People lift motors by their cables. This outlet holds and seals the 7 mm encoder lead where it leaves the side of a cast cover, and must stand a 60 N pull, a push and a twist without passing them to the wires. Zero is the centre of the lead's 7.2 hole on the cover's flat side. Two M2.5 threads lie at (±8.5, 3.7) for pan-head screws 8 long; the wall is 4.6 thick there. The cover's rounded lower edge starts 7.8 below the hole. On the lead sit a rubber bush, 11.3 across and 3.2 long when free, which lies against the cover, and beyond it a crimped copper ferrule, a hexagon 9.6 across flats and 3 long. Spray and oil outside, up to 85 °C. 50,000 a year.

Glass-filled PBT stands oil and heat and keeps the screws' clamp; it is moulded, with the lead's pockets open toward the cover. The block is 24 x 15 and 7.5 high, so its foot ends 7.5 below the hole, just above the cover's rounded edge.

From the cover outward come three steps. The bush's pocket is 11.3 across and only 2.7 deep, so closing the outlet squeezes the rubber by 0.5, and as it fills its pocket it can only press on jacket and cover. Next is a hexagon pocket that stops the ferrule from twisting. Last is a 1.8 roof with a 7.2 hole that the ferrule cannot pass. At 60 N the roof is sheared by about 1 MPa.

The screws' heads sit 4.2 up in pockets open to the sides, which leaves 3.8 mm of thread in the wall. Two more pockets core out the thick places.

The model, in CadQuery:

```python
"""Encoder outlet. z = 0 is the cover's side. The lead's ferrule lies in its hexagon and presses the bush onto cover and jacket."""

import cadquery as cq

DRAFT = 1
M25_CLEAR = 2.9
HEAD_POCKET_R = 2.9
FERRULE_L = 3
SIGNAL_FERRULE_AF = 9.6
SIGNAL_W = 24
SIGNAL_L = 15
SIGNAL_H = 7.5
SIGNAL_HOLE_D = 7.2
SIGNAL_SCREW_AT = (8.5, 3.7)
SIGNAL_SEAT_H = 4.2
BUSH_D = 11.3
BUSH_H = 2.7


def both_sides(at):
    return [(side * at[0], at[1]) for side in (-1, 1)]


def rounded_rects(points, width, length, radius):
    return cq.Sketch().push(points).rect(width, length).reset().vertices().fillet(radius).reset()


def open_pockets(at, open_forward):
    """Room for two screw heads, open to the sides."""
    length = 12 if open_forward else 2 * HEAD_POCKET_R + 0.2
    middle = (at[0] + 6 - HEAD_POCKET_R, at[1] + (6 - HEAD_POCKET_R if open_forward else 0))
    return rounded_rects(both_sides(middle), 12, length, HEAD_POCKET_R)


outlet = (
    cq.Workplane("XY")
    .placeSketch(rounded_rects([(0, 0)], SIGNAL_W, SIGNAL_L, 3))
    .extrude(SIGNAL_H, taper=2 * DRAFT)
    .faces(">Z")
    .edges()
    .fillet(2)
)

head_pockets = (
    cq.Workplane("XY", origin=(0, 0, SIGNAL_SEAT_H))
    .placeSketch(open_pockets(SIGNAL_SCREW_AT, True))
    .extrude(SIGNAL_H, taper=-DRAFT)
)

bore = (
    cq.Workplane("XZ")
    .polyline([(0, 0), (BUSH_D / 2 + 0.3, 0), (BUSH_D / 2, 0.3), (BUSH_D / 2, BUSH_H), (SIGNAL_HOLE_D / 2, BUSH_H), (SIGNAL_HOLE_D / 2 + 0.1, SIGNAL_H - 0.6),
               (SIGNAL_HOLE_D / 2 + 0.7, SIGNAL_H), (0, SIGNAL_H)])
    .close()
    .revolve(360, (0, 0, 0), (0, 1, 0))
)

ferrule_pocket = (
    cq.Workplane("XY", origin=(0, 0, BUSH_H))
    .transformed(rotate=(0, 0, 30))
    .polygon(6, SIGNAL_FERRULE_AF + 0.12, circumscribed=True)
    .extrude(FERRULE_L, taper=DRAFT / 2)
)

# cored out beside the bush
cores = (
    cq.Workplane("XY")
    .placeSketch(rounded_rects(both_sides((SIGNAL_SCREW_AT[0] + 0.1, -3)), 3.6, 5.6, 1))
    .extrude(SIGNAL_H - 2, taper=2 * DRAFT)
)

screw_holes = (
    cq.Workplane("XY")
    .pushPoints(both_sides(SIGNAL_SCREW_AT))
    .circle(M25_CLEAR / 2)
    .extrude(SIGNAL_H)
)

result = outlet.cut(head_pockets).cut(bore).cut(ferrule_pocket).cut(cores).cut(screw_holes)
```
